One at the top and one at the bottom, these pieces stiffen the sheet door of a film stretcher and hold its two idler rollers, so 600 a year are wanted. In plan, the 12 mm hinge rod stands at (485, 238), the idlers' M6 screws at (384, 0) and (399, 122), and an 8 mm latch pin at (468, −23); the door's inner faces lie at x 502.5 and y −58.5, joined by a slanted face near (465, −58) to (502, 15). The second idler pushes each piece toward the door's face at x 502.5 with 235 N, and the ends of two turning rollers, 65 mm across, at (418, 48) and (426.5, 172.6), must not be touched.

The idlers stand on the far side of the rollers from the door, so each shelf is a spine along the door with two fingers that reach past the rollers. It is cut from 5 mm S235 by laser, then welded to the door sheet and the hinge rod and coated with them.

The spine is 38 mm wide. Hinge and latch hold it 261 mm apart, and 235 N at the second finger bends it by 15 N m: about 12 MPa, even without the door sheet's help.

The fingers are 24 mm wide with rounded tips. The first one slants, to keep clear of the slower roller. The closest gap to a roller's end, between the second finger and the other roller, is 6.1 mm.

Holes of 12.3 mm for the rod and 6.6 mm for the idlers' screws leave a little play for lining up top and bottom. The outer edge follows the door's inside, slant included, so it can be welded there.

CAD program (FreeCAD, mm):

```python
"""Door shelf."""

from math import cos, radians, sin, sqrt, tan

import FreeCAD as App
import Part
from FreeCAD import Vector

Z = Vector(0, 0, 1)
CLEAR = {3: 3.4, 4: 4.5, 5: 5.5, 6: 6.6, 8: 9, 10: 11, 12: 13, 16: 17.5}


def polar(radius, angle, centre=(0, 0)):
    return (centre[0] + radius * cos(radians(angle)), centre[1] + radius * sin(radians(angle)))


def outline(level, corners):
    """A face square to z, through corners in x and y. A third number rounds a corner."""
    points, turns = [Vector(c[0], c[1], level) for c in corners], []
    for a, b, c, corner in zip(points[-1:] + points, points, points[1:] + points[:1], corners):
        back, on, radius = (a - b).normalize(), (c - b).normalize(), sum(corner[2:])
        if radius:
            half = back.getAngle(on) / 2
            middle = (back + on).normalize()
            turns.append([b + back * (radius / tan(half)), b + middle * (radius / sin(half) - radius), b + on * (radius / tan(half))])
        else:
            turns.append([b])
    edges = []
    for turn, following in zip(turns, turns[1:] + turns[:1]):
        if len(turn) > 1:
            edges.append(Part.Arc(*turn).toShape())
        if (turn[-1] - following[0]).Length > 1e-6:
            edges.append(Part.LineSegment(turn[-1], following[0]).toShape())
    return Part.Face(Part.Wire(edges))


def slab(start, end, corners):
    return outline(start, corners).extrude(Z * (end - start))


def holes(diameter, points, depth):
    return [Part.makeCylinder(diameter / 2, depth, Vector(*p), Z) for p in points]


SKIN_LEFT = -60
SKIN_REAR = 504
SKIN_CHAMFER = (466, 15)
DOOR_T = 1.5
DOOR_PIVOT = (485, 238)
SHELF_T = 5
DANCER_PIVOT = (385, 305)
DANCER_ARM = 55
DANCER_ANGLE = 255
IDLERS = [(394, -45), (445, 300), (384, 0), (399, 122), polar(DANCER_ARM, DANCER_ANGLE, DANCER_PIVOT)]
PIVOT_D = 12
CHAMFER_WAY = Vector(SKIN_REAR - SKIN_CHAMFER[0], SKIN_CHAMFER[1] - SKIN_LEFT, 0).normalize()
LATCH_FACE = App.Placement(
    Vector(SKIN_CHAMFER[0], SKIN_LEFT, 0) + CHAMFER_WAY * 34,
    App.Rotation(CHAMFER_WAY, Z, CHAMFER_WAY.cross(Z)),
)  # x across the door's slanted face, y up
LATCH_DEPTH = 15
LATCH_BOLT = tuple(LATCH_FACE.multVec(Vector(0, 0, -LATCH_DEPTH)))[:2]


def tip(centre, heading):
    return [(*polar(12 * sqrt(2), heading + a, centre), 10) for a in (135, 225)]


x, y = DOOR_PIVOT
rear, left = SKIN_REAR - DOOR_T, SKIN_LEFT + DOOR_T
shift = DOOR_T * CHAMFER_WAY.y / (1 + CHAMFER_WAY.x), DOOR_T * CHAMFER_WAY.x / (1 + CHAMFER_WAY.y)
(first, second), spine = IDLERS[2:4], 464
fingers = [(spine, second[1] + 12, 5), *tip(second, 0), (spine, second[1] - 12, 10), (spine, -6, 10), *tip(first, -13), (445, -26, 5)]

part = slab(0, SHELF_T, [(445, left), (SKIN_CHAMFER[0] - shift[0], left, 3), (rear, SKIN_CHAMFER[1] + shift[1], 3), (rear, y + 17, 17), (x - 17, y + 17, 17), *fingers])
part = part.cut(
    holes(PIVOT_D + 0.3, [(x, y, 0)], SHELF_T)
    + holes(CLEAR[6], [(*first, 0), (*second, 0)], SHELF_T)
    + holes(8.4, [(*LATCH_BOLT, 0)], SHELF_T)
)

result = part
Part.show(result)
```
